Design the outer edge of a turntable's frame. Ten radial box beams, 36° apart, end 2,975 mm from the table's axis. Each is 200 mm wide and 400 mm high with a square end, and their top faces are level. Round deck plates with a radius of 3,000 mm lie on top. The edge must close the open beam ends and tie them together, and it must stay inside the deck's outline, because a pit wall stands 20 mm beyond that. It turns with the table at up to 18°/s in a foundry pit. Two tables are built a year. Whatever you choose has to be handled in a fabrication shop and welded to the beams.

A full hoop would be almost 19 m long, so the edge is made as five equal segments of 72°, each about 3.75 m long and 118 kg. Each is welded to two beams. Placed symmetrically to them, its ends fall midway between beams, where the butt joints are open to the welder.

The square beam ends touch a circle first at their corners: √(2,975² + 100²) = 2,976.7 mm. That is the inner radius. At a beam's middle it leaves 1.7 mm, which a weld bridges.

Plate of 10 mm in S355, laser-cut as a plain strip and rolled, brings the outside to 2,986.7 mm, so the deck overhangs it by 13 mm. Its height of 400 mm equals the beams', which closes their ends completely.

The model, in OpenSCAD:

```openscad
// Rim.

$fn = 720;

COUNT = 5;  // segments in the full circle
STEP = 360 / COUNT;
BEAM = [200, 400, 12];  // box section: width, height, wall
BEAM_SPAN = [650, 2975];
RIM_H = BEAM[1];
RIM_T = 10;

// Revolves a wall of outer radius r and thickness t about z.
module rolled(r, t, heights, sweep = 360) {
    rotate_extrude(angle = sweep)
        translate([r - t, heights[0]])
            square([t, heights[1] - heights[0]]);
}

RIM_R = norm([BEAM_SPAN[1], BEAM[0] / 2]) + RIM_T;

module rim() {
    rolled(RIM_R, RIM_T, [-RIM_H, 0], sweep = STEP);
}

rim();
```
